This piece swings a robotic hand's thumb module through 90° across the palm. Datum: the swing axis, x toward the thumb, y back, z from the bench, in mm. One per hand, 20 a year.

- Below: servo horn, underside z 48, 1.5 thick, hub Ø7.2, arm to x 8 with end Ø4.6; an M2 screw in the hub and a 2.2 screw in the arm, both from below.
- Above: a Ø3 steel pin on the axis, between fixed faces at z 79.1 and 83.4.
- The servo's housing reaches 10.6 from the axis.
- Thumb module: 16.5 wide, 16 deep, knuckle at (34, 1.05, 112.8), leaning 8.5° outward, its back outward. Below the knuckle: M3 nuts at 36.7 and 51.7, keyed 12×2.4 plug through the back at 59.5, end at 62, encoder 3 further.
- The module's motor lies loose on the side toward the axis and must be kept in.
- 20 N outward on the thumb tip, 56 above the knuckle.

The push acts about 120 mm above the horn, and the pin is only 32 mm above it. The pin therefore carries some 74 N and the horn 54 N. That calls for a stiff body between two short arms.

The body is a closed sleeve with a 2.2 mm outer wall. The module slides down into it and stands on its floor, where a well 3.6 mm deep clears the encoder. The sleeve's inner wall shuts the motor in, so no separate lid is needed. Its inner edge lies 11.2 mm from the axis, clear of the servo's housing.

The lower arm is 4.2 mm thick, with a pocket shaped to the horn. The pocket is open at the hub, so the carrier slides on from the side. The upper lug is 3.7 mm thick, with 0.3 mm of air above and below, and its hole is reamed to 3.2 mm.

PETG, printed on the front plate. The lug, the arm and the sleeve's free edge need support.

The model, in build123d:

```python
"""Thumb carrier."""

from math import cos, radians, sin
from build123d import *

UP = (Align.CENTER, Align.CENTER, Align.MIN)
DOWN = (Align.CENTER, Align.CENTER, Align.MAX)
CLEAR_D = 3.4
HEAD_BORE_D = 6
DOWEL_D = 3
LEAD_IN = 0.4
FIT = 0.2  # between printed pieces that are pushed together
FINGER_W = 16.5
BASE_R = 8
HOLDER_NECK, HOLDER_L, HOLDER_STEP = 14, 62, 1
MOTOR_Y, MOTOR_Z = -3.5, -28.5  # middle of the gearbox's front face
THUMB_DROP = 4  # the thumb's drive and screws sit this much lower in its holder
MOUNT_Z = (-32.7, -47.7)
MOTOR_T = 10
MOTOR_L = 28
SMALL_PITCH = 2
PLUG_T = 2.4
SOCKET_Z = MOTOR_Z - MOTOR_L + SMALL_PITCH / 2
PLUG_SLOT, PLUG_KEY = (13, 3.4), (1.6, 1.2)
PALM_T = 22.4
FRONT = -PALM_T / 2
COVER_T = 2
SWING_Y = -2
SERVO_H = 22
SERVO_BASE = 75.5
COLLAR_H = 2
SPLINE_H = 2.5
HOUSING_TOP = 79.1
HORN_HUB_D = 7.2
HORN_END_D = 4.6
HORN_REACH = 8
HORN_FLOOR = 1
HORN_Z = SERVO_BASE - SERVO_H - COLLAR_H - SPLINE_H - HORN_FLOOR
TAPPING_D = 2.2
CENTRE_SINK = 1
THUMB_X, THUMB_Z, THUMB_LEAN = 34, 112.8, 8.5
THUMB_Y = FRONT + COVER_T + FINGER_W / 2 - SWING_Y
CARRIER_FRONT, CARRIER_BACK = FRONT - SWING_Y, THUMB_Y + FINGER_W / 2 + COVER_T + FIT
CARRIER_IN, CARRIER_LOW, CARRIER_WALL, CARRIER_CORNER_R = 11.2, 45.7, 2.2, 4
ENCODER_ROOM = (3.5, 3.6)  # a well in the carrier's floor for board, tails and magnet: its edge, and its depth
SCREW_PAD = 0.4  # under the heads of the thumb module's screws, whose tips must stay off the motor
WEB_Z, WEB_X, WEB_DROP, WEB_R, WEB_BLUNT = 72.5, 15, 33, 6, 38.5
ARM_TOP, ARM_R, ARM_FLAT = 49.9, 6, 3
LUG_W, LUG_T, LUG_GAP, LUG_X, NECK_ROOT = 9, 3.7, 0.3, 15, 2
LUG_TOP = HOUSING_TOP + LUG_GAP + LUG_T


def across(y):
    """A sketch plane seen from the palm side, at depth y; it extrudes toward -y."""
    return Plane.XZ.offset(-y)


def corners(sketch, *points):
    return [sketch.vertices().sort_by_distance((*p, 0))[0] for p in points]


def block(xs, ys, zs, mode=Mode.ADD):
    with Locations((sum(xs) / 2, sum(ys) / 2, sum(zs) / 2)):
        Box(abs(xs[1] - xs[0]), abs(ys[1] - ys[0]), abs(zs[1] - zs[0]), mode=mode)


def bore(at, way, d, depth, lead=LEAD_IN):
    """A hole with a chamfered mouth."""
    with Locations(Plane(at, z_dir=way)):
        Cylinder(d / 2, depth, align=UP, mode=Mode.SUBTRACT)
        if lead:
            Cone(d / 2 + lead, d / 2, lead, align=UP, mode=Mode.SUBTRACT)


def on_thumb(y, z):
    """(x, z) in the carrier of a point in the thumb module's side view."""
    a = radians(THUMB_LEAN)
    return THUMB_X + y * cos(a) + z * sin(a), THUMB_Z - y * sin(a) + z * cos(a)


THUMB_SEAT = Pos(THUMB_X, THUMB_Y, THUMB_Z) * Rot(0, THUMB_LEAN, 0) * Rot(0, 0, -90)


def horn_outline(z, play=0.0):
    with BuildSketch(Plane.XY.offset(z)) as outline:
        Circle(HORN_HUB_D / 2 + play)
        with Locations((HORN_REACH / 2, 0)):
            SlotCenterToCenter(HORN_REACH, HORN_END_D + 2 * play)
    return outline.sketch


outer, inner = BASE_R + CARRIER_WALL, HOLDER_STEP - BASE_R
a = radians(THUMB_LEAN)
heel = on_thumb(outer, (CARRIER_LOW - THUMB_Z + outer * sin(a)) / cos(a))
top = -HOLDER_NECK - FIT
with BuildPart() as carrier:
    with BuildSketch(across(CARRIER_BACK)) as profile:
        Polygon((CARRIER_IN, CARRIER_LOW), heel, on_thumb(outer, top), on_thumb(inner, top), on_thumb(inner, -WEB_DROP), (WEB_X, WEB_Z), (CARRIER_IN, WEB_Z), align=None)
        fillet(corners(profile, heel), CARRIER_CORNER_R)
        fillet(corners(profile, on_thumb(outer, top), on_thumb(inner, top)), 1)
        fillet(corners(profile, on_thumb(inner, -WEB_DROP)), WEB_R)
    extrude(amount=CARRIER_BACK - CARRIER_FRONT)
    with BuildSketch(Plane.XY.offset(CARRIER_LOW)) as arm:
        Polygon((CARRIER_IN, CARRIER_FRONT), (CARRIER_IN, ARM_R), (-ARM_R, ARM_R), (-ARM_R, -ARM_R / 2), (ARM_FLAT - 3, CARRIER_FRONT), align=None)
        fillet(corners(arm, (-ARM_R, ARM_R), (-ARM_R, -ARM_R / 2), (ARM_FLAT - 3, CARRIER_FRONT)), ARM_R - 0.5)
    extrude(amount=ARM_TOP - CARRIER_LOW)
    with BuildSketch(across(CARRIER_BACK)) as lug:
        Polygon((CARRIER_IN, WEB_Z), (LUG_X + NECK_ROOT, WEB_Z), (LUG_X + NECK_ROOT, WEB_Z + NECK_ROOT), (LUG_X, WEB_Z + 2 * NECK_ROOT), (LUG_X, LUG_TOP),
                (0, LUG_TOP), (0, LUG_TOP - LUG_T), (CARRIER_IN, LUG_TOP - LUG_T), align=None)
        fillet(corners(lug, (LUG_X, LUG_TOP), (LUG_X, WEB_Z + 2 * NECK_ROOT)), 3)
        fillet(corners(lug, (CARRIER_IN, LUG_TOP - LUG_T)), 1)
    extrude(amount=CARRIER_BACK + LUG_W / 2)
    # Behind the lug the neck runs on as a gusset to the carrier's back
    block((-1, CARRIER_IN), (LUG_W / 2, CARRIER_BACK), (WEB_Z, LUG_TOP), Mode.SUBTRACT)
    with BuildSketch(Plane.YZ.offset(CARRIER_IN)):
        Polygon((LUG_W / 2, LUG_TOP), (CARRIER_BACK, WEB_Z + 2 * NECK_ROOT), (CARRIER_BACK, LUG_TOP), align=None)
    extrude(amount=LUG_X + NECK_ROOT - CARRIER_IN, mode=Mode.SUBTRACT)
    with Locations((0, 0, LUG_TOP)):
        Cylinder(LUG_W / 2, LUG_T, align=DOWN)
    bore((0, 0, LUG_TOP), (0, 0, -1), DOWEL_D + FIT, LUG_T, 0.3)
    # The horn's pocket is open at the hub, so that the carrier slides on from the side
    extrude(horn_outline(HORN_Z, FIT / 2), ARM_TOP - HORN_Z, mode=Mode.SUBTRACT)
    block((-ARM_R, 0), (-(HORN_HUB_D + FIT) / 2, (HORN_HUB_D + FIT) / 2), (HORN_Z, ARM_TOP), Mode.SUBTRACT)
    bore((0, 0, CARRIER_LOW), (0, 0, 1), 4.6, CENTRE_SINK)  # the M2 centre screw clamps arm and horn to the spline
    bore((0, 0, CARRIER_LOW), (0, 0, 1), 2.4, HORN_Z - CARRIER_LOW, 0)
    bore((HORN_REACH, 0, CARRIER_LOW), (0, 0, 1), TAPPING_D + 0.2, HORN_Z - CARRIER_LOW, 0)
    # The module slides down into a closed sleeve and stands on its floor; the sleeve's inner wall keeps the motor in
    seat, width, motor = Plane(THUMB_SEAT), FINGER_W + FIT, MOTOR_Y - MOTOR_T / 2 - FIT / 2
    with BuildSketch(seat.offset(top)):
        Rectangle(width + 2 * LEAD_IN, 2 * (BASE_R + LEAD_IN))
    extrude(amount=-2 * LEAD_IN, taper=45, mode=Mode.SUBTRACT)
    with BuildSketch(seat.offset(-WEB_BLUNT)):
        with Locations((0, motor)):
            Rectangle(width, 2 * CARRIER_WALL)
    extrude(amount=WEB_BLUNT, mode=Mode.SUBTRACT)  # a blunt end on the web, where it would run out too thin to print
    with Locations(THUMB_SEAT):
        with Locations((0, motor, -HOLDER_L)):
            Box(width, BASE_R - motor, HOLDER_L, align=(Align.CENTER, Align.MIN, Align.MIN), mode=Mode.SUBTRACT)
            Box(PLUG_SLOT[0], ENCODER_ROOM[0] - motor, ENCODER_ROOM[1], align=(Align.CENTER, Align.MIN, Align.MAX), mode=Mode.SUBTRACT)
        with Locations((0, outer, SOCKET_Z - THUMB_DROP)):
            Box(PLUG_SLOT[0], 2 * CARRIER_WALL, PLUG_SLOT[1], mode=Mode.SUBTRACT)
            Box(PLUG_KEY[0] + 2 * FIT, 2 * CARRIER_WALL, PLUG_T / 2 + PLUG_KEY[1] + FIT, align=UP, mode=Mode.SUBTRACT)
    for z in MOUNT_Z:
        x, height = on_thumb(outer + SCREW_PAD, z - THUMB_DROP)
        with Locations(Plane((x, THUMB_Y, height), z_dir=(-cos(a), 0, sin(a)))):
            Cone(HEAD_BORE_D / 2, HEAD_BORE_D / 2 + 2 * SCREW_PAD, 2 * SCREW_PAD, align=UP)
        bore((x, THUMB_Y, height), (-cos(a), 0, sin(a)), CLEAR_D, CARRIER_WALL + SCREW_PAD + 0.1, 0.3)

result = carrier.part
```
